- One piece is needed for a single off-road vehicle. It spans the cabin under the dashboard and holds up the steering column.
- Datum: the vehicle's centreline; left is positive.
- It rests on two 30 × 30 mm posts centred at ±538 mm. The cab walls' inner faces are at ±553 mm.
- Two 30 mm stays meet its front face at ±90 mm.
- The dash sheet lies on top, fixed at −390, 0 and 390 mm by 4.8 mm tapping screws.
- The column's bracket bears on the rear face, with M6 through-bolts at 120 and 290 mm.
- The steering wheel's centre is 283 mm behind the tube's axis. A driver hauling himself up may press down on it with 500 N.
- Dry cabin, down to −40 °C.

A driver leaning on the wheel twists this member more than he bends it: 500 N × 283 mm = 142 N·m. That calls for a closed section. A 30 × 30 × 2 mm tube encloses about 28 × 28 mm, so the shear stress is 142,000/(2 × 784 × 2) = 45 MPa, which is low for S355. An open channel of the same wall would twist far more.

The tube is sawn to 1,106 mm, so that its ends finish flush with the posts' outer faces and can be welded all round. The cab walls lie against those faces at ±553 mm, so the outer beads must be ground flush before the cab goes on.

Two 12 mm holes run through it from front to back for welded sleeves. They let the bracket's M6 bolts be tightened without drawing the walls together. Three 4 mm pilot holes on top take the dash sheet's screws directly.

The model, in build123d:

```python
"""Dash tube."""

import math
from build123d import *

PILOT = 4  # for a 4.8 mm tapping screw in metal
TUBE = 30
HALF_WIDTH = 553
DASH_SLEEVE_D = 12
DASH_BOLTS_X = (-390, 0, 390)
COLUMN_FOOT = (270, -520, 803)
COLUMN_BOLTS = (-150, 20)
ADD = Mode.ADD
CUT = Mode.SUBTRACT


def oblong(u0, u1, v0, v1, radius=0):
    return [(u0, v0, radius), (u1, v0, radius), (u1, v1, radius), (u0, v1, radius)]


def polygon(corners):
    """A face through corners (u, v) or (u, v, radius)."""
    if sum(a[0] * b[1] - a[1] * b[0] for a, b in zip(corners, [*corners[1:], corners[0]])) < 0:
        corners = corners[::-1]
    points, runs, edges = [Vector(c[0], c[1]) for c in corners], [], []
    for k, corner in enumerate(corners):
        p, radius = points[k], corner[2] if len(corner) > 2 else 0
        back, on = (points[k - 1] - p).normalized(), (points[(k + 1) % len(points)] - p).normalized()
        half = math.radians(back.get_angle(on)) / 2
        middle = p + (back + on).normalized() * (radius / math.sin(half) - radius) if radius else None
        runs.append((p + back * (radius / math.tan(half)), middle, p + on * (radius / math.tan(half))))
    for (start, middle, end), after in zip(runs, [*runs[1:], runs[0]]):
        if middle is not None:
            edges.append(Edge.make_three_point_arc(start, middle, end))
        if (after[0] - end).length > 1e-6:
            edges.append(Edge.make_line(end, after[0]))
    return Face(Wire(edges))


def sketch(plane, outline=None, holes=(), windows=()):
    """An outline (corners, or a diameter) less its holes (u, v, diameter) and windows."""
    with BuildSketch(plane) as drawn:
        if isinstance(outline, (int, float)):
            Circle(outline / 2)
        else:
            add(polygon(outline))
        for window in windows:
            add(polygon(window), mode=CUT)
        for u, v, d in holes:
            with Locations((u, v)):
                Circle(d / 2, mode=CUT)
    return drawn.sketch


def prism(axis, low, high, outline, holes=(), windows=(), mode=ADD):
    """Extrudes an outline from low to high. Its u, v are y, z along "x"; x, z along "y"; x, y along "z"."""
    plane = {"x": Plane.YZ.offset(low), "y": Plane.XZ.offset(-high), "z": Plane.XY.offset(low)}[axis]
    extrude(sketch(plane, outline, holes, windows), high - low, dir=plane.z_dir, mode=mode)


def rounds(axis, low, high, d, spots=((0, 0),), mode=ADD):
    """Cylinders along an axis, one at each spot."""
    plane = {"x": Plane.YZ.offset(low), "y": Plane.XZ.offset(-high), "z": Plane.XY.offset(low)}[axis]
    with BuildSketch(plane) as drawn:
        with Locations(*spots):
            Circle(d / 2)
    extrude(drawn.sketch, high - low, dir=plane.z_dir, mode=mode)


def drill(axis, low, high, d, spots=((0, 0),)):
    rounds(axis, low, high, d, spots, CUT)


def make_tube(side, length, screws=(), wall=2, depth=None):
    """Square or rectangular tube along x, centred. screws: the places along it of pilot holes in the wall that faces +z."""
    with BuildPart() as part:
        u, v = side / 2, (depth or side) / 2
        prism("x", -length / 2, length / 2, oblong(-u, u, -v, v, wall + 1), windows=[oblong(wall - u, u - wall, wall - v, v - wall, 1)])
        if screws:
            drill("z", 0, v, PILOT, [(x, 0) for x in screws])
    return part.part


with BuildPart() as part:
    add(make_tube(TUBE, 2 * HALF_WIDTH, DASH_BOLTS_X))
    drill("y", -TUBE, TUBE, DASH_SLEEVE_D, [(COLUMN_FOOT[0] + x, 0) for x in COLUMN_BOLTS])

result = part.part
```
